Ten drive carriers in a server each have a spring-loaded lever, and this button keeps it shut until a finger presses it; 30,000 a year. With y measured back from the server's front panel and z up from its underside, the button turns on a 2 mm pin at y 7, z 24. It sits in a pocket 11.8 mm wide, from z 11.5 to 26.9, open at the front and narrowing half a degree inward; its roof starts at y -0.8. The lever's front is at y -5 and its lower edge at z 25.1. Behind that edge a lip hangs down to z 23.4, between y -2.9 and -2.4, and wants to swing forward. A coil spring, 3.5 mm inside, pushes the button forward at z 17 with 5.3 N, its front end at y -3. A finger may press with 15 N anywhere on the face, and the pocket has to limit the travel both ways.

Because the pin lies well behind the face, pressing the lower part swings the whole face down as well as back. That is what frees the lever. The face's top edge stands in front of the lip and overlaps it by 1.2 mm. After 11° it has dropped 0.7 mm below the lip.

The pocket's roof provides both stops. A small upright finger behind the lip meets it at rest, and a tail behind the pin meets it at the end of the press. No extra part is needed.

The face is 2 mm thick and flush with the lever. Pressed with 15 N at its lower end, it bends the arm that joins it to the pivot, 8 mm higher and about 1.85 mm thick at its thinnest. That gives 120 / 6.3 = 19 MPa, which flame-retardant PC-ABS takes well. A 2.8 mm peg on its back centres the spring.

It is injection moulded and parted down its middle, with half a degree of draft to each side. The outline is the same right across the width, and the 2.2 mm pin hole runs in the direction of opening. The gate is on the hidden tail.

The model, in CadQuery:

```python
"""Release button. A rocker: its top edge holds the lever's lip; a finger and a tail stop it against the bezel."""

import math

import cadquery as cq

FACE = -5
DRAFT = 0.5
BUTTON_PIN = (7, 24)
BUTTON_W = 11
SPRING_Z = 17

profile = [(FACE, 14), (-3, 14), (-3, 21), (4, 21), (12, 24), (12, 25.84), (4, 23), (2, 23), (2, 26.8), (0.5, 26.8), (0.5, 23),
           (-3.1, 23), (-3.1, 24.6), (FACE, 24.6)]

# Half of the rocker, drafted from the middle plane to its side
middle = cq.Wire.makePolygon([cq.Vector(0, y, z) for y, z in profile], close=True)
inset = BUTTON_W / 2 * math.tan(math.radians(DRAFT))
side = middle.offset2D(-inset, "intersection")[0].moved(cq.Location((BUTTON_W / 2, 0, 0)))
half = cq.Workplane(obj=cq.Solid.makeLoft([middle, side], True))

boss = cq.Workplane("YZ").moveTo(*BUTTON_PIN).circle(2.4).extrude(BUTTON_W / 2, taper=DRAFT)
pin_hole = cq.Workplane("YZ").moveTo(*BUTTON_PIN).circle(2.2 / 2).extrude(6, both=True)
spring_stud = cq.Workplane("XZ", origin=(0, -3.5, SPRING_Z)).circle(1.4).extrude(-2.5)

button = half.union(boss).mirror("YZ", union=True).cut(pin_hole).union(spring_stud)

result = button
```
